Design the shell that closes a robot's head from below and round the side. UV-C lamps burn right under it. Datum: centre of the head plate's underside, x forward.

- Head plate: 438 × 444, 4 thick, with M4 threads for you at (±201, ±118) and (±116, ±203).
- A silver band of 498 × 504 with R160 corners rests on you from z = 29 upward.
- Tower uprights come up to the plate from below, out to x = ±171 and y = ±184.
- Four person sensors look out level along ±x and ±y, and two sonars forward from (207, ±60), turned 3 degrees outward. All have 16 mm snouts at z = 15 and are fitted from inside after you are on. Their M4 screws end 1 mm below the plate, at (±209, ±19), (±19, ±212), (206, ±79) and (208, ±41).

It carries no load but its own weight and a cleaning hand. Sensor leads and a board lie inside. 300 a year; large injection tools are out.

A shallow bowl of this size, at 300 a year, suits vacuum forming: 3 mm dark ABS drawn into a hollow tool, then routed. The side leans in 11 mm over its height, about 19 degrees, so the sheet draws evenly and releases freely. Paint keeps the lamps' light off the plastic.

The floor is cut away to a ledge 20 mm wide under the head plate's edge. The opening clears the uprights by at least 18 mm, and eight M4 screws from below clamp the ledge to the plate. The router levels the seat to 2.4 mm, because a formed sheet varies in thickness and the plate must lie flat.

At the top a flat brim, also 2.4 mm thick, carries the band; at the front it stands out 6 mm beyond it. Six 17 mm holes in the side, drilled in a jig, let the snouts through with 0.5 mm to spare all round. Further 4.5 mm holes in the ledge clear the ends of the sensors' screws.

The model, in FreeCAD:

```python
"""Head tray. z = 0 is its own underside, 2.4 below the head plate's underside."""

import math
import FreeCAD as App
import Part
from FreeCAD import Vector

CLEAR = {3: 3.4, 4: 4.5, 5: 5.5, 6: 6.6, 8: 9}  # clearance holes, ISO 273 medium
SHEET = 3
WALL, SEAT = 3, 2.4  # formed covers, and what the router leaves where they are clamped
DECK_Z, DECK_T = 294, 4
DECK_TOP = DECK_Z + DECK_T
TOWER_H = 917  # length of the tower's uprights, which end at the head plate
HEAD_Z = DECK_TOP + TOWER_H
BAND_Z = 1244
RIM = (249, 252, 160, 85, 87)  # a rounded square: half length, half width, corner radius and the corner's centre
BRIM_REACH = 6  # the dark brim stands out this far at the front
TRAY_H, TRAY_INSET, TRAY_OPEN, TRAY_R = BAND_Z - HEAD_Z + SEAT, (22, 11), 50, 5
HEAD_PLATE_INSET, TRAY_SCREW_INSET = 30, 40
PIR_EARS = [(0, 19), (0, -19)]
PIR_LENS_H = 11
PIR_REACH = 25
PIR_INSET = 40
PIR_HOLE = 17
HEAD_SONAR_AT = (207, 60)
HEAD_SONAR_ANGLE = 3
COVER_ANGLES = [q + a for q in (0, 90, 180, 270) for a in (15, 75)]


def side_arcs(plan):
    """The directions in which a corner meets the bowed end and side."""
    a, b, r, cx, cy = plan
    end = ((a - cx) ** 2 + cy ** 2 - r * r) / (2 * (a - cx - r))
    side = ((b - cy) ** 2 + cx ** 2 - r * r) / (2 * (b - cy - r))
    return math.atan2(cy, cx - a + end), math.atan2(cy - b + side, cx)


def bowed(plan, inset=0, z=0):
    """The head's outline in tangent arcs."""
    a, b, r, cx, cy = plan
    u, v = side_arcs(plan)
    corner = [(cx + (r - inset) * math.cos(t), cy + (r - inset) * math.sin(t)) for t in (u, (u + v) / 2, v)]
    half = [(a - inset, 0), *corner, (0, b - inset), *[(-x, y) for x, y in corner[::-1]]]
    ring = [Vector(x, y, z) for x, y in (*half, (inset - a, 0), *[(x, -y) for x, y in half[:0:-1]])]
    return Part.Wire([Part.Arc(ring[k - 1], ring[k], ring[k + 1]).toShape() for k in range(0, len(ring), 2)])


def slab(outline, height):
    return Part.Face(outline).extrude(Vector(0, 0, height))


def brim(z):
    a, b, r, cx, cy = RIM
    outline = bowed((a + BRIM_REACH / 2, b, r, cx + BRIM_REACH / 2, cy), 0, z)
    return outline.translated(Vector(BRIM_REACH / 2, 0, 0))


def on_corner(plan, angle, inset):
    a, b, r, cx, cy = plan
    c, s = math.cos(math.radians(angle)), math.sin(math.radians(angle))
    return Vector(math.copysign(cx, c) + (r - inset) * c, math.copysign(cy, s) + (r - inset) * s, 0)


def level_edges(part, z):
    return [e for e in part.Edges if all(abs(v.Z - z) < 1e-3 for v in e.Vertexes)]


def drills(d, places, depth=2 * SHEET + 2):
    """Holes through a sheet that lies within half the depth of each place."""
    return [Part.makeCylinder(d / 2, depth, p.multVec(Vector(0, 0, -depth / 2)), p.Rotation.multVec(Vector(0, 0, 1)))
            for p in places]


def turned(angle):
    return App.Rotation(Vector(0, 0, 1), angle)


EYES = [App.Placement(Vector(0, 0, 0), turned(a)) * App.Placement(Vector(reach - PIR_INSET, 0, 0), App.Rotation())
        for a, reach in zip((0, 90, 180, 270), RIM[:2] * 2)]
HEAD_SONARS = [App.Placement(Vector(HEAD_SONAR_AT[0], s * HEAD_SONAR_AT[1], 0), turned(s * HEAD_SONAR_ANGLE))
               for s in (1, -1)]
TRAY_SCREWS = [on_corner(RIM, a, TRAY_SCREW_INSET) for a in COVER_ANGLES]
EYE_EARS = [eye.multVec(Vector(x, y, 0)) for eye in EYES + HEAD_SONARS for x, y in PIR_EARS]


def tray_form(wall):
    """The bowl of the head tray, run on above its brim."""
    low, high = TRAY_INSET
    lean = (low - high) / TRAY_H
    side = wall * math.hypot(1, lean)
    form = Part.makeLoft([bowed(RIM, low + side - lean * wall, wall),
                          bowed(RIM, high + side - lean * 2, TRAY_H + 2)], True, True)
    return form.makeFillet(TRAY_R - wall / 2, level_edges(form, wall))


tray = tray_form(0).fuse(slab(brim(TRAY_H - SEAT), SEAT))
tray = tray.cut(tray_form(WALL))
tray = tray.cut(Part.makeBox(600, 600, 10, Vector(-300, -300, TRAY_H))).removeSplitter()
mouth = Part.Face(bowed(RIM, TRAY_INSET[1] + 6, TRAY_H))
tray = tray.makeChamfer(1, [e for e in level_edges(tray, TRAY_H) if mouth.distToShape(e)[0] < 4])
tray = tray.cut(slab(bowed(RIM, HEAD_PLATE_INSET - 0.5, SEAT), WALL))  # seat for the head plate
tray = tray.cut(slab(bowed(RIM, TRAY_OPEN), WALL))
tray = tray.cut(drills(CLEAR[4], [App.Placement(p, App.Rotation()) for p in TRAY_SCREWS + EYE_EARS]))
lens = App.Placement(Vector(PIR_REACH, 0, SEAT + DECK_T + PIR_LENS_H), App.Rotation(Vector(0, 1, 0), 90))
tray = tray.cut(drills(PIR_HOLE, [eye * lens for eye in EYES + HEAD_SONARS], 20))

result = tray
Part.show(result)
```
